Light from a status LED at the back of a drive tray has to reach a window in its front face. Measured forward from the rear face of the tray's front plate, the LED is at about -168.7 mm and the window's outer face at 23.5 mm, both at the same height. Between them runs a straight channel in a plastic rail, 1.6 mm deep and 2.2 mm high, closed at five places by ears of a steel wall; at -162.7 mm its floor has an opening 5.8 mm long and 2.2 mm high, through to the rail's outer face 3.2 mm from the steel. The front window is 1.8 x 2.3 mm. The piece is threaded forwards through close openings at assembly, must not shift in use, and has to meet flame class V-0; 200,000 are needed a year.

Clear polycarbonate V0 carries the light by total reflection and meets the flame class. The pipe is a straight bar of 1.5 x 2 mm, so no bend leaks light, and it has 0.1 mm of room on each side in the channel's height. At 190.9 mm long it starts 1.3 mm from the LED and ends flush with the front face.

A lug 5.6 mm long and 0.9 mm high near the rear drops into the channel's opening and fixes the pipe lengthwise to 0.1 mm either way. It stays 0.8 mm inside the rail's outer face. The front end has a 0.3 mm chamfer to find the openings.

It is injection moulded in a polished cavity, since scratches on the long faces would scatter the light.

The part in FreeCAD (millimetres):

```python
"""Upper light pipe."""

import FreeCAD as App
import Part
from FreeCAD import Vector

PIPE_T = 1.5
PIPE_H = 2
PIPE_REAR = -167.4
PIPE_Z = 15
LUG_Y = -162.7
LUG_L = 5.6
PIPE_LEAD = 0.3
FACE_Y = 23.5

pipe = Part.makeBox(
    PIPE_T,
    FACE_Y - PIPE_REAR,
    PIPE_H,
    Vector(0, PIPE_REAR, PIPE_Z - PIPE_H / 2),
)
front_edges = [e for e in pipe.Edges if e.BoundBox.YMin > FACE_Y - 0.01]
pipe = pipe.makeChamfer(PIPE_LEAD, front_edges)

lug = Part.makeBox(
    0.9,
    LUG_L,
    PIPE_H,
    Vector(PIPE_T, LUG_Y - LUG_L / 2, PIPE_Z - PIPE_H / 2),
)

result = pipe.fuse(lug).removeSplitter()
Part.show(result)
```
